A black panel closes the top of a robotic mower's floating body and holds the controls. Datum: floor under the front axle's middle; y rearward, z up, in mm.

- Glued to the body's rim; located on a crossbar by 4.3 mm holes at (±60,155), z 252.
- Two chassis controls come up from below, while the panel moves 4 mm sideways round them: a height knob, 50 across, at (0,252), and a switch, 23 across, at (0,197).
- Keypad with a 16 mm stub at (0,308).
- Stop bar on 6 mm posts at (±38,358), with switches 13 × 6 at (±13,362); their leads, with a plug 7 × 4, pass down at (0,349).
- Hatch over knob, switch and keypad: hinge screws at (±36,198.5), magnets 5 × 2 at (±56,326).
- Camera pod ahead, held by 2.9 mm screws from below at (±49,−90) and (±46,−36), z 228; its plug, 14.5 across, passes down at x 15.
- Rain sensor: 3 mm pins at (−85,246) and (−85,254).
- Nine knob settings, 35° apart, to be marked.
- Rain must run off. 30,000 yearly.

The panel lies in full sun, so it is ASA, moulded in black so that scratches don't show through paint. The wall is 2.5 mm.

The controls need depth under a flush hatch, so I sink a bay with its floor at z 242.5. The knob's hole is 60 mm: that clears its 50 mm flange by 5 mm all round, against a float of 4. The switch gets 31 mm for the same reason. Nine ticks, engraved 0.4 mm deep round the knob, are long and short by turns.

A second pocket takes the camera pod. Four hollow columns in it bring the pod's screws up from below, out of sight. They rise through the panel's crown, whole up to z 228, with a 2.5 mm top for the screws to pull on, so they are added after the crown's cut. Cut off by the crown, the front pair would end open at about z 206.5, 21.5 mm short of the pod, and its screws would have no seat; the rear pair's tops would be bevelled to about 1 mm at the front. An opening at the pocket's back passes the camera's plug and lets rain out.

The rain pins press into 2.95 mm holes in a shallow cup, with a small cowl behind it. The cup's floor lies at z 255.5, and the pins stand 4 mm above it. Halfway along the cup's outer edge the panel's surface has fallen to about z 255.2, so the water runs off there. With its floor 3.5 mm lower the cup would have no outlet: some 3 mm of rain would stand round the pins, and the sensor would read wet long after a shower. Two pegs under the panel drop into the crossbar and hold the position while the glue sets.

The part in CadQuery (millimetres):

```python
"""Top panel."""

import math
import cadquery as cq


def both(half):
    """Places or corners on the left, then their mirror images on the right."""
    return [*half, *((-p[0], *p[1:]) for p in reversed(half) if p[0])]


WALL = 2.5
SMALL_BOSS = 6.0
SMALL_CLEAR = 3.3
KNOB_Y, KNOB_TURN, KNOB_STEPS = 252.0, 140.0, 9  # height knob: degrees each way, a step for each 5 mm
BUMP = 4.0
BRIDGE_Z = 254.5
BAY = both([(75.5, 177.5, 19), (65, 372, 14), (0, 397, 120)])  # the bay under hatch and stop bar
BAY_Z = 242.5  # its floor
HINGE_Y = 187.5
HINGE_X = 36.0
HATCH_RESTS, REST_Z = both([(56, 326)]), 247.8
STOP_POSTS = both([(38, 358)])
STOP_SWITCHES = both([(13, 362)])
KEYPAD_Y = 308.0
STOP_LEADS = (0.0, 349.0)
SWITCH_Y = 197.0
RAIN_AT, RAIN_Z = (-85.0, 250.0), 255.5  # high enough for the cup to drain over its outer edge
POD_POCKET, POD_POCKET_Z = both([(60, -108, 14), (56, -22, 6)]), 195.5
POD_WELLS, POD_WELL_Z = both([(49, -90), (46, -36)]), 228.0
PANEL_PEGS = both([(60, 155)])  # locate the panel on the body's crossbar
CAMERA_LEAD_X = 15.0
KNOB_SETTINGS = [KNOB_TURN * (2 * k / (KNOB_STEPS - 1) - 1) for k in range(KNOB_STEPS)]


def slope(degrees):
    return math.tan(math.radians(degrees))


def pairs(rows):
    return list(zip(rows, rows[1:]))


def oblong(x0, y0, x1, y1, r):
    return [(x0, y0, r), (x1, y0, r), (x1, y1, r), (x0, y1, r)]


def outline(corners, by=0.0, z=0.0):
    """A closed outline through corners (x, y, radius), anticlockwise, drawn inward by a distance."""
    spots, arcs = [cq.Vector(x, y, z) for x, y, _ in corners], []
    for k, corner in enumerate(corners):
        come = (spots[k] - spots[k - 1]).normalized()
        go = (spots[(k + 1) % len(spots)] - spots[k]).normalized()
        turn = math.atan2(come.cross(go).z, come.dot(go))
        left = cq.Vector(0, 0, 1).cross(come + go).normalized()
        tip = spots[k] + left * (by / math.cos(turn / 2))
        r = corner[2] - by
        leg, rise = r * math.tan(turn / 2), r / math.cos(turn / 2) - r
        arcs.append((tip - come * leg, tip + left * rise, tip + go * leg))
    edges = []
    for arc, following in pairs([*arcs, arcs[0]]):
        edges.append(cq.Edge.makeThreePointArc(*arc))
        edges.append(cq.Edge.makeLine(arc[-1], following[0]))
    return cq.Wire.assembleEdges(edges)


def pad(corners, base, top, draft=1.0, by=0.0):
    """An outline carried from base to top; it narrows toward top by its draft."""
    foot = outline(corners, by, base)
    head = outline(corners, by + abs(top - base) * slope(draft), top)
    return cq.Solid.makeLoft([foot, head], True)


def boss(d, root, tip, draft=1.0):
    """A round boss, d across at its tip, that widens toward its root by its draft."""
    height = abs(tip - root)
    way = cq.Vector(0, 0, math.copysign(1, tip - root))
    return cq.Solid.makeCone(d / 2 + height * slope(draft), d / 2, height, cq.Vector(0, 0, root), way)


def rod(d, start, end):
    """A plain cylinder between two heights."""
    return cq.Solid.makeCylinder(d / 2, end - start, cq.Vector(0, 0, start))


def at(places, shape):
    """Copies of a shape at places in plan."""
    return cq.Workplane("XY").pushPoints(places).eachpoint(lambda loc: shape.moved(loc))


PANEL_LINE = [(0, -139, 176), (32, -137, 177), (55, -132, 179), (72, -124, 181), (84, -112, 185), (93, -94, 193),
              (98, -68, 204), (101, -35, 216), (104, 2, 227), (107, 48, 238), (109, 106, 247), (108, 170, 251),
              (105, 240, 251), (99, 310, 248), (92, 360, 244), (76, 384, 243), (42, 399, 244), (0, 404, 244)]
SPINE_LINE = [(0, -178, 155), (44, -175, 155), (77, -169, 155), (97, -159, 156), (105, -140, 165), (109, -112, 177),
              (114, -78, 192), (120, -38, 208), (125, 2, 221), (127, 47, 232), (129, 106, 241), (130, 170, 245),
              (127, 240, 245), (121, 312, 242), (112, 368, 238), (91, 398, 237), (50, 415, 238), (0, 420, 238)]
BOND = 0.18  # the glue line between the panel and the body's rim
STATIONS = [0, 45, 80, 105, 131, 166, 207, 252, 296, 343, 404, 470, 539, 613, 673, 721, 775, 831]  # mm along a line
CROWN = [(-160, 174), (-119, 194), (-60, 220), (-15, 235), (25, 245), (100, 256), (200, 260), (300, 256), (360, 252), (420, 247.5)]
CROWN_R = 1200


def line(points, along):
    """A smooth half line that crosses the centre plane squarely."""
    return cq.Edge.makeSpline([cq.Vector(p) for p in points], tangents=[cq.Vector(1, 0, 0), cq.Vector(-1, 0, 0)],
                              parameters=along, scale=False)


def hull(rows, along=STATIONS):
    """A symmetric solid: its lines are joined by ruled faces, and the first and last lines, both level, are capped."""
    lines = [line(row, along) for row in rows]
    sides = [cq.Face.makeRuledSurface(a, b) for a, b in pairs(lines)]
    caps = [cq.Face.makeFromWires(cq.Wire.assembleEdges([rim, rim.mirror("YZ")])) for rim in (lines[0], lines[-1])]
    return cq.Solid.makeSolid(cq.Shell.makeShell(sides + [side.mirror("YZ") for side in sides] + caps))


def heading(row, k):
    """The direction of a line at its station k."""
    if k in (0, len(row) - 1):
        return cq.Vector(-1 if k else 1, 0, 0)
    here = cq.Vector(row[k])
    return ((cq.Vector(row[k + 1]) - here).normalized() + (here - cq.Vector(row[k - 1])).normalized()).normalized()


def inset(row, by, rise=0.0, z=None):
    """A line moved inward in plan, and raised or laid level at z."""
    moved = [cq.Vector(p) + cq.Vector(0, 0, 1).cross(heading(row, k)).normalized() * by for k, p in enumerate(row)]
    return [cq.Vector(p.x, p.y, p.z + rise if z is None else z) for p in moved]


def tucked(by, rise=0.0):
    """The panel's line, carried on inward along the shell's slope."""
    return [cq.Vector(p) + (cq.Vector(p) - cq.Vector(q)).normalized() * by + cq.Vector(0, 0, rise)
            for p, q in zip(PANEL_LINE, SPINE_LINE)]


def crown(depth=0.0):
    """All that lies below the top panel's crown, less depth."""
    ridge = cq.Edge.makeSpline([cq.Vector(0, y, z - depth) for y, z in CROWN])
    half = 130
    sag = half ** 2 / (2 * CROWN_R)
    sections = []
    for k in range(13):
        top = ridge.positionAt(k / 12)
        left, right = top + cq.Vector(half, 0, -sag), top + cq.Vector(-half, 0, -sag)
        feet = [cq.Vector(p.x, p.y, 140 - depth) for p in (right, left)]
        sections.append(cq.Wire.assembleEdges([cq.Edge.makeThreePointArc(left, top, right),
                                               *(cq.Edge.makeLine(a, b) for a, b in pairs([right, *feet, left]))]))
    return cq.Solid.makeLoft(sections)


def panel_block(depth=0.0):
    """The top panel's chamfered outline; its crown is cut from it."""
    low = inset(PANEL_LINE, 30 - 2 * depth, z=160 - depth)
    rim = [tucked(5.5, BOND), inset(PANEL_LINE, 0, rise=BOND)] if not depth else [inset(PANEL_LINE, depth, rise=-1)]
    return hull([low, *rim, inset(PANEL_LINE, 7 + depth, rise=15), inset(PANEL_LINE, 14 + depth, z=280 + depth)])


def panel_pockets(grow=0.0):
    """The bay under the hatch, the pocket under the pod and the rain sensor's cup; grown, their backs."""
    return (
        cq.Workplane(obj=pad(BAY, 264, BAY_Z - grow, 2, -grow))
        .union(pad(POD_POCKET, 240, POD_POCKET_Z - grow, 1, -grow))
        .union(at([RAIN_AT], pad(oblong(-6, -10, 6, 10, 3), 262, RAIN_Z - grow, 5, -grow * 0.7)))
    )


def rain_pins():
    return [(RAIN_AT[0], RAIN_AT[1] + y) for y in (-4, 4)]


def camera_way():
    """The opening at the back of the pod's pocket that the camera's plug passes and rain drains by."""
    return pad(oblong(CAMERA_LEAD_X - 9, -33, CAMERA_LEAD_X + 9, -16, 1), POD_POCKET_Z - 6, 218)


def hinge_screws():
    return both([(HINGE_X, HINGE_Y + 11)])


floor, pocket = BAY_Z - WALL, POD_POCKET_Z - WALL
backs = panel_pockets(WALL).union(at(PANEL_PEGS, boss(3.9, 262, BRIDGE_Z - 5)))

# the pockets with their holes, less what stands in them
switch_hole = cq.Solid.makeBox(13.3, 6.3, 3, cq.Vector(-6.65, -3.15, BAY_Z))
openings = (
    panel_pockets()
    .union(camera_way())
    .cut(at(HATCH_RESTS, boss(8.5, BAY_Z, REST_Z)))
    .union(at(HATCH_RESTS, rod(5.15, REST_Z - 2.7, REST_Z)))
    .union(at(HATCH_RESTS, boss(4, floor - 1, REST_Z - 4.7)))
    .cut(at(STOP_SWITCHES, pad(oblong(-8.4, -4.9, 8.4, 4.9, 1), BAY_Z, BAY_Z + 3)))
    .union(at(STOP_SWITCHES, switch_hole))
)
for places, d, z in ((STOP_POSTS, SMALL_BOSS + 0.6, floor), (hinge_screws(), SMALL_CLEAR, floor), ([(0, KNOB_Y)], 60, floor),
                     ([(0, SWITCH_Y)], 23 + 2 * BUMP, floor), ([(0, KEYPAD_Y)], 17, floor), ([STOP_LEADS], 9, floor),
                     (rain_pins(), 2.95, RAIN_Z - WALL)):
    openings = openings.union(at(places, rod(d, z - 1, z + WALL + 1)))
for k, turn in enumerate(KNOB_SETTINGS):
    mark = (
        cq.Workplane("XY")
        .box((34 if k % 2 else 36) - 31.5, 1, 0.4, centered=(False, True, False))
        .translate((31.5, 0, BAY_Z - 0.4))
        .rotate((0, 0, 0), (0, 0, 1), turn - 90)
        .translate((0, KNOB_Y, 0))
    )
    openings = openings.union(mark)

room = cq.Workplane(obj=panel_block(WALL)).intersect(cq.Workplane(obj=crown(WALL))).cut(backs)

panel = (
    cq.Workplane(obj=panel_block())
    .intersect(cq.Workplane(obj=crown()))
    .cut(room)
    # the cowl behind the rain sensor
    .union(at([RAIN_AT], pad(oblong(-7, 10, 7, 16, 2.8), RAIN_Z - 1.5, RAIN_Z + 1.5, 20)))
    .cut(openings)
    # columns for the pod's screws; they rise through the crown, so they follow its cut
    .union(at(POD_WELLS, boss(11, POD_POCKET_Z - 1, POD_WELL_Z)))
    .cut(at(POD_WELLS, boss(7, pocket - 1, POD_WELL_Z - WALL)))
    .cut(at(POD_WELLS, rod(SMALL_CLEAR, POD_WELL_Z - WALL, POD_WELL_Z)))
)

result = panel
```
